We need the outer one of two nested shafts that drive a robot's wrist through its forearm. It takes 13 N m at peak and runs at up to 2,250 rpm.

Datum: the rear face of its spur gear, positive toward the wrist. The gear has a 30 mm bore, an 8 mm key and a hub ending at 26; a circlip holds it from behind. From 1 to 7.5 an O-ring inside the gear seals on the shaft against oil, so the keyseat must not start before 7.5. A 6006 bearing (30 × 55 × 13) follows at 26 and another at 803. A mitre gear, 30 mm bore and 8 mm key, starts at 816.

The inner shaft is 15.875 mm thick and turns independently. Its 6801 bearing (21 mm outside) lies from 830 to 835 in the front mouth, and a gear follows 1 mm later. A 22 mm lip seal, 4 mm wide, closes the rear mouth behind the datum. Two bronze bushes, 19.05 mm outside and long, must keep the inner shaft's span under 450 mm. Forty a year.

Torque hardly matters: even on the thin ring left beneath the keyseats, 22 mm outside and 19.05 inside, 13 N m gives only about 14 MPa. Whirling does. Between bearing centres the span is 777 mm, and a tube of 34.925 mm outside and 17.46 inside first whirls near 7,800 rpm bare, or about 6,900 with the inner shaft's mass. Both are far above 2,250.

It is 42CrMo4, turned from quenched and tempered stock. Both ends step down to ground 30.01 mm journals for bearings and gears, with 8 mm keyseats and a circlip groove behind the spur gear.

The bore leaves 0.8 mm round the inner shaft. From each end it is reamed to 19.05 mm, 220 mm deep, and the bushes go to the bottom. That puts their centres 418 mm apart. The mouths widen for the seal at the rear and the small bearing in front. The tube ends flush with that bearing, short of the next gear.

CAD program (CadQuery, mm):

```python
"""Tube shaft. It lies along z, which rises toward the wrist; the brief's datum, the spur gear's rear face, is at z = 124."""

import math
import cadquery as cq

SEAT = 0.01  # off a bearing's housing, N7, and on a small ball bearing's journal, k5
LEAD_IN = 0.5
TWIST_POINT = 118  # of the twist drills that follow a jig
KEYSEAT = {4: 2.5, 6: 3.5, 8: 4, 16: 6}  # DIN 6885: depth in the shaft, by the key's width
BEARINGS = {"6801": (12, 21, 5), "6006": (30, 55, 13)}  # bore, outside, width

FOREARM = 1100
CROSS_X = -110  # the cross axis at the root of the wrist fork
LARGE_MITRE, SMALL_MITRE = (2.5, 28, 25, 50, 46, 30, 8), (2, 18, 13, 30, 24, 12, 4)  # module, teeth, toe and back from the apex, hub, bore, key
CENTRE_SEAL = (14, 22, 4)
GLAND_DEPTH = 7.5
J5_GEAR_X = 124
TUBE_X = 120
J5_HUB = 26
TUBE_REAR_BEARING_X = J5_GEAR_X + J5_HUB
MITRE_APEX = FOREARM + CROSS_X  # the long shafts' z is the forearm's x
TUBE_BEARING_X = MITRE_APEX - LARGE_MITRE[3] - BEARINGS["6006"][2]
TUBE_END, TUBE_BORE, CENTRE_D = MITRE_APEX - SMALL_MITRE[3] - 1, 17.462, 15.875
STEADY_BUSH, STEADY_DEPTH = (CENTRE_D + 0.06, 19.05, 19), 220
STEADY_DRILL = 18.5


def revolved(profile):
    """Revolves (diameter, height) corners about z."""
    return cq.Workplane("XZ").polyline([(d / 2, z) for d, z in profile]).close().revolve(360, (0, 0), (0, 1))


def keyseat(d, z, width, length):
    """A DIN 6885 A seat on the +x side of a shaft along z."""
    return (
        cq.Workplane("YZ", origin=(d / 2 + LEAD_IN, 0, z))
        .slot2D(length, width, 90)
        .extrude(-KEYSEAT[width] - LEAD_IN)
    )


journal, tube = 30 + SEAT, 34.925
shoulder = TUBE_REAR_BEARING_X + 13
outside = revolved([
    (0, TUBE_X),
    (journal - 2 * LEAD_IN, TUBE_X),
    (journal, TUBE_X + LEAD_IN),
    (journal, shoulder),
    (tube - 2 * LEAD_IN, shoulder),
    (tube, shoulder + LEAD_IN),
    (tube, TUBE_BEARING_X - LEAD_IN),
    (tube - 2 * LEAD_IN, TUBE_BEARING_X),
    (journal, TUBE_BEARING_X),
    (journal, TUBE_END - LEAD_IN),
    (journal - 2 * LEAD_IN, TUBE_END),
    (0, TUBE_END),
])

# the seal's and the bearing's seats at the ends, then the bush seats, which run out in the drill's point
seal, bush, housing = CENTRE_SEAL[1], STEADY_BUSH[1], BEARINGS["6801"][1] - SEAT
rear, front = TUBE_X + STEADY_DEPTH, TUBE_END - STEADY_DEPTH
point = (STEADY_DRILL - TUBE_BORE) / 2 / math.tan(math.radians(TWIST_POINT / 2))
inside = revolved([
    (0, TUBE_X),
    (seal + 2 * LEAD_IN, TUBE_X),
    (seal, TUBE_X + LEAD_IN),
    (seal, TUBE_X + CENTRE_SEAL[2]),
    (bush, TUBE_X + CENTRE_SEAL[2]),
    (bush, rear),
    (STEADY_DRILL, rear),
    (TUBE_BORE, rear + point),
    (TUBE_BORE, front - point),
    (STEADY_DRILL, front),
    (bush, front),
    (bush, TUBE_END - 5),
    (housing, TUBE_END - 5),
    (housing, TUBE_END - LEAD_IN),
    (housing + 2 * LEAD_IN, TUBE_END),
    (0, TUBE_END),
])

# groove: DIN 471
groove = (
    cq.Workplane("XY", origin=(0, 0, J5_GEAR_X - 1.6))
    .circle(28.6 / 2 + 4)
    .circle(28.6 / 2)
    .extrude(1.6)
)

result = (
    outside
    .cut(inside)
    .cut(groove)
    .cut(keyseat(30, J5_GEAR_X + GLAND_DEPTH + 9, 8, 18))  # gear keyseat
    .cut(keyseat(30, TUBE_END - 12, 8, 14))  # mitre keyseat
)
```
